Design the piece that carries a robot joint's output on its one bearing. Torque bypasses it through a sensor wheel; the hub takes the tilting. Heights run from the bearing's upper face (0) toward the output.

- Crossed roller bearing: bore 80, from -8 to 0. Its inner ring, up to Ø85, is to be clamped without play; the outer ring must not be touched.
- A fixed web lies at -13.5.
- The fixed ring round the hub has a bore of 91 up to 2.1. Grit must be kept out, but nothing may rub.
- The sensor wheel, Ø110, seats at 8.5. Its Ø78 spigot reaches down to 5, with a 0.5 mm rubber disc beneath to be squeezed to 0.4.
- Its sixteen M3 screws, on a 104 circle from 11.25°, reach 5.5 deep; a 2.5 dowel stands at 0°.
- A Ø63 gear cup passes through.
- Tilting moment 450 N m in an emergency stop. 18 a year.

Bearing seat and sensor seat must run true to each other, so both are turned on one 7075 ring.

A sleeve Ø80 with a 74 bore passes through the bearing. Its shoulder stops at Ø85 and so touches the inner ring only. The sleeve runs 5 mm past the bearing for a ring nut on a fine thread, and ends 0.5 mm short of the web. At 450 N m the sleeve sees 450,000 / 13,470 = 33 MPa.

Above the shoulder a Ø90.4 land turns inside the fixed Ø91 ring. With 0.3 mm at the side and 0.4 mm above and below, it makes a labyrinth for grease that adds no friction.

The flange is 6 mm thick and tapped right through, so the screws use 5.5 mm of thread. Tilting adds 4 × 450 / (16 × 0.104) = 1.1 kN to the most loaded one. The Ø78 recess ends in a ledge that squeezes the rubber disc.

The model, in CadQuery:

```python
"""Output hub. Height 0 is the underside of its flange, 2.5 above the bearing's upper face."""

import cadquery as cq

EDGE = 0.3  # lead-in on every turned edge
RING_D = 110
FLANGE_M, FLANGE_PCD, FLANGE_COUNT, FLANGE_START = 3, 104, 16, 11.25  # thread, circle, number, first angle
DOWEL_D = 2.5
MAZE_D, MAZE_GAP = 90.4, 0.4  # greased labyrinth: nothing rubs on the link's side of the torque sensor
MAIN_BORE = 80
MAIN_W = 8
MAIN_TOP = -2.5
MAIN_FOOT = MAIN_TOP - MAIN_W
INNER_LAND = 85
NUT_T = 5
HUB_T, HUB_BORE = 6, 74
SENSOR_SEAT = 78
SPOKE_Z = 2.5
WINDOW_SEAT = 0.4


def broken(profile):
    """A turned outline (diameter, z), counter-clockwise, with a chamfer on each square outside corner."""
    points = []
    for before, here, after in zip(profile[-1:] + profile, profile, profile[1:] + profile[:1]):
        a, b = (cq.Vector((q[0] - p[0]) / 2, q[1] - p[1]) for p, q in ((before, here), (here, after)))
        size = here[2] if len(here) > 2 else min(EDGE, a.Length / 3, b.Length / 3)
        a, b = a.normalized(), b.normalized()
        if here[0] and size and a.cross(b).z > 0.99:
            points += [(here[0] - 2 * size * a.x, here[1] - size * a.y), (here[0] + 2 * size * b.x, here[1] + size * b.y)]
        else:
            points.append(here[:2])
    return points


DOWEL_AT = (FLANGE_PCD / 2, 0)
HUB_END = MAIN_FOOT - NUT_T
OUTPUT_HUB = [(HUB_BORE, HUB_END), (MAIN_BORE, HUB_END, 0.6), (MAIN_BORE, MAIN_TOP), (INNER_LAND, MAIN_TOP), (INNER_LAND, MAIN_TOP + MAZE_GAP),
              (MAZE_D, MAIN_TOP + MAZE_GAP), (MAZE_D, 0), (RING_D, 0), (RING_D, HUB_T), (SENSOR_SEAT, HUB_T),
              (SENSOR_SEAT, SPOKE_Z - WINDOW_SEAT), (HUB_BORE, SPOKE_Z - WINDOW_SEAT)]

result = (
    cq.Workplane("XZ")
    .polyline([(d / 2, z) for d, z in broken(OUTPUT_HUB)])
    .close()
    .revolve(360, (0, 0, 0), (0, 1, 0))
    .copyWorkplane(cq.Workplane("XY", origin=(0, 0, HUB_T)))
    .polarArray(FLANGE_PCD / 2, FLANGE_START, 360, FLANGE_COUNT)
    .hole(FLANGE_M)
    .pushPoints([DOWEL_AT])
    .hole(DOWEL_D)
)
```
